- Removable ballast for a scraper's nose: four alike in a stack, about 90 kg in all, each carried by one person (25 kg at most).
- Datum: middle of the front edge where the lowest one stands. The deck leans 12 degrees nose down; the stack's top must be level.
- Deck: two 24 mm locating holes, 295 behind, 116 to each side.
- A motor and an actuator rise through the middle: keep 80 to each side free from 80 behind each weight's own front edge rearward.
- Wheels, 140 x 40, start 135 to each side, in bays of the deck that start at 131; axle 164 behind and 56 below.
- Two straight M10 rods, 113 to each side, hold the stack, each with a knob on top whose hub is 30 mm across. They rise from the deck 110 behind the datum, 9 degrees back from square, and cross the levels between 70 and 124 behind each weight's own front edge.
- Side walls 189 to each side.
- 480 a year.

Four alike and 12 degrees to make up: each is a wedge of 3 degrees, so one pattern serves all. Sand-cast iron is cheap weight, and nothing is machined.

- **Plan:** a U, 362 mm wide and 335 long. Its 174 mm gap lets motor and actuator through.
- **Hand recesses:** one in each side, 160 mm long and up to 56 high. In the lowest weight the wheels stand in them; the wall beside the wheel is at most 131 mm from the centre, so at least 4 mm clear.
- **Rod slots:** 20 mm wide and 76 long, because a straight rod crosses each tilted level at another place.
- **Location:** cones of 22 mm underneath, 6 mm high, drop into the deck's holes or into sockets in the weight below.
- **Mass:** hollows from below bring it to about 23 kg, to be weighed on the first casting.
- **Casting:** 1.5 degrees of draft and 10 mm upright corners; cores form recesses and hollows.

The part in CadQuery (millimetres):

```python
"""Nose weight."""

import math
import cadquery as cq

SIDES = (-1, 1)  # right, left
KNOB_HUB = 30
WHEEL_BAY_Y = 131
NOSE_H = 85
NOSE_L = 335
NOSE_WEDGE = 3
NOSE_RAKE = 14
NOSE_DRAFT = 1.5
NOSE_HALF, NOSE_FRONT_HALF, NOSE_CORNER, NOSE_CREASE, NOSE_TAIL_HALF = 181, 120, 27, 198, 138
NOSE_GAP_HALF, NOSE_BRIDGE = 87, 68
HAND, HAND_STEP = [(-243, 0), (-237, 41), (-216, 56), (-150, 46), (-90, 16), (-83, 0)], (-150, 5)
HAND_Y = WHEEL_BAY_Y - HAND_STEP[1]  # the recess's step lies flush with the deck's wheel bay, clear of the lift wheel
NOSE_HOLLOW, NOSE_HOLLOW_Y, NOSE_HOLLOW_H = (-265, -142), 114, 54
NOSE_POCKET = (-56, -24, 96, 60)  # from, to, half width, height
TIE_Y, TIE_X, TIE_SLOT, TIE_SLOT_W, NOSE_SEAT_Z = 113, -72, (-124, -68), 20, 76
LOCATOR_X, LOCATOR_Y, LOCATOR_D, LOCATOR_H = -295, 116, 22, 6


def sin(degrees):
    return math.sin(math.radians(degrees))


def cos(degrees):
    return math.cos(math.radians(degrees))


def tan(degrees):
    return math.tan(math.radians(degrees))


NOSE_STEP = cq.Plane(
    origin=(-NOSE_H * tan(NOSE_RAKE), 0, NOSE_H),
    xDir=(cos(NOSE_WEDGE), 0, sin(NOSE_WEDGE)),
    normal=(-sin(NOSE_WEDGE), 0, cos(NOSE_WEDGE)),
)


def both_flanks(half):
    """An outline that is symmetric about its first axis, from its left half."""
    return [*half, *[(x, -y) for x, y in half[::-1]]]


def nose_weight_blank():
    """The casting without its cored hollows; the mould parts at its foot."""
    plan = both_flanks([(40, NOSE_HALF), (-NOSE_CREASE, NOSE_HALF), (-NOSE_L, NOSE_TAIL_HALF)])
    front = both_flanks([
        (0, NOSE_FRONT_HALF),
        (-NOSE_CORNER * (2 * NOSE_HALF - NOSE_FRONT_HALF) / (NOSE_HALF - NOSE_FRONT_HALF), 2 * NOSE_HALF),
        (-2 * NOSE_L, 2 * NOSE_HALF),
    ])
    raked = cq.Solid.extrudeLinear(
        cq.Workplane("XY").polyline(front).close().val(),
        [],
        cq.Vector(-sin(NOSE_RAKE), 0, cos(NOSE_RAKE)) * (2 * NOSE_H),
    )

    gap_l, gap_w = 2 * NOSE_L - NOSE_BRIDGE, 2 * NOSE_GAP_HALF
    spread = 2 * (NOSE_H + 5) * tan(NOSE_DRAFT)
    gap = (
        cq.Workplane("XY", origin=(-NOSE_BRIDGE - gap_l / 2, 0, 0))
        .rect(gap_l, gap_w)
        .workplane(offset=NOSE_H + 5)
        .rect(gap_l + spread, gap_w + spread)
        .loft(ruled=True)
    )
    above = cq.Workplane(NOSE_STEP).rect(4 * NOSE_L, 4 * NOSE_HALF).extrude(NOSE_H)

    weight = (
        cq.Workplane("XY")
        .polyline(plan)
        .close()
        .extrude(NOSE_H + 5, taper=NOSE_DRAFT)
        .intersect(cq.Workplane(obj=raked))
        .cut(gap)
        .cut(above)
    )
    weight = weight.edges().filter(lambda e: e.BoundingBox().zlen > 40).fillet(10)
    weight = weight.faces(">Z").edges().fillet(3)

    seat_l, seat_w, seat_h = TIE_X - TIE_SLOT[0] - 2 + KNOB_HUB + 7, KNOB_HUB + 7, 15
    spread = 2 * seat_h * tan(8)
    for s in SIDES:
        peg = cq.Solid.makeCone(
            LOCATOR_D / 2 - 2, LOCATOR_D / 2, LOCATOR_H,
            cq.Vector(LOCATOR_X, s * LOCATOR_Y, -LOCATOR_H),
        )
        socket = cq.Solid.makeCone(
            LOCATOR_D / 2 - 1, LOCATOR_D / 2 + 1.5, LOCATOR_H + 2,
            cq.Vector(LOCATOR_X, s * LOCATOR_Y, -LOCATOR_H - 2),
        ).moved(NOSE_STEP.location)
        seat = (
            cq.Workplane("XY", origin=((TIE_SLOT[0] + 2 + TIE_X) / 2, s * TIE_Y, NOSE_SEAT_Z))
            .slot2D(seat_l, seat_w)
            .workplane(offset=seat_h)
            .slot2D(seat_l + spread, seat_w + spread)
            .loft(ruled=True)
            .faces("<Z")
            .edges()
            .fillet(2)
        )
        weight = weight.union(cq.Workplane(obj=peg)).cut(cq.Workplane(obj=socket)).cut(seat)
    return weight


def nose_hollows():
    """Hand recesses, lightening hollows and rod slots, each carried on past the faces."""
    below, (pocket0, pocket1, pocket_half, pocket_h) = -10, NOSE_POCKET
    hand = (
        cq.Workplane("XZ", origin=(0, HAND_Y, 0))
        .moveTo(*HAND[4])
        .threePointArc(HAND[3], HAND[2])
        .tangentArcPoint(HAND[1], relative=False)
        .lineTo(*HAND[0])
        .lineTo(HAND[0][0], below)
        .lineTo(HAND[5][0], below)
        .lineTo(*HAND[5])
        .close()
        .extrude(-(NOSE_HALF - HAND_Y + 12))
    )
    hand = hand.faces("<Y").edges().filter(lambda e: e.Center().z > 1).fillet(4)

    x, step = HAND_STEP  # the wall is thicker beside the tie rod's slot
    wall = (
        cq.Workplane("XY", origin=(0, 0, below))
        .polyline([(x - step, HAND_Y - 1), (0, HAND_Y - 1), (0, HAND_Y + step), (x, HAND_Y + step)])
        .close()
        .extrude(NOSE_H)
    )

    inner = (
        cq.Workplane("XY", origin=(NOSE_HOLLOW[0], NOSE_GAP_HALF - 12, below))
        .box(
            NOSE_HOLLOW[1] - NOSE_HOLLOW[0],
            NOSE_HOLLOW_Y - NOSE_GAP_HALF + 12,
            NOSE_HOLLOW_H - below,
            centered=False,
        )
        .edges("not (<Y or <Z)")
        .fillet(6)
    )
    tie = (
        cq.Workplane("XY", origin=(sum(TIE_SLOT) / 2, TIE_Y, below))
        .slot2D(TIE_SLOT[1] - TIE_SLOT[0] + TIE_SLOT_W, TIE_SLOT_W)
        .extrude(NOSE_H + 15 - below)
    )
    hollows = hand.cut(wall).union(inner).union(tie)
    hollows = hollows.union(hollows.mirror("XZ"))

    pocket = (
        cq.Workplane("XZ")
        .polyline([(pocket0, below), (pocket1 + 8, below), (pocket1 - 8, pocket_h), (pocket0, pocket_h)])
        .close()
        .extrude(pocket_half, both=True)
        .edges("not <Z")
        .fillet(6)
    )
    return hollows.union(pocket)


def make_nose_weight():
    return nose_weight_blank().cut(nose_hollows())


result = make_nose_weight()
```
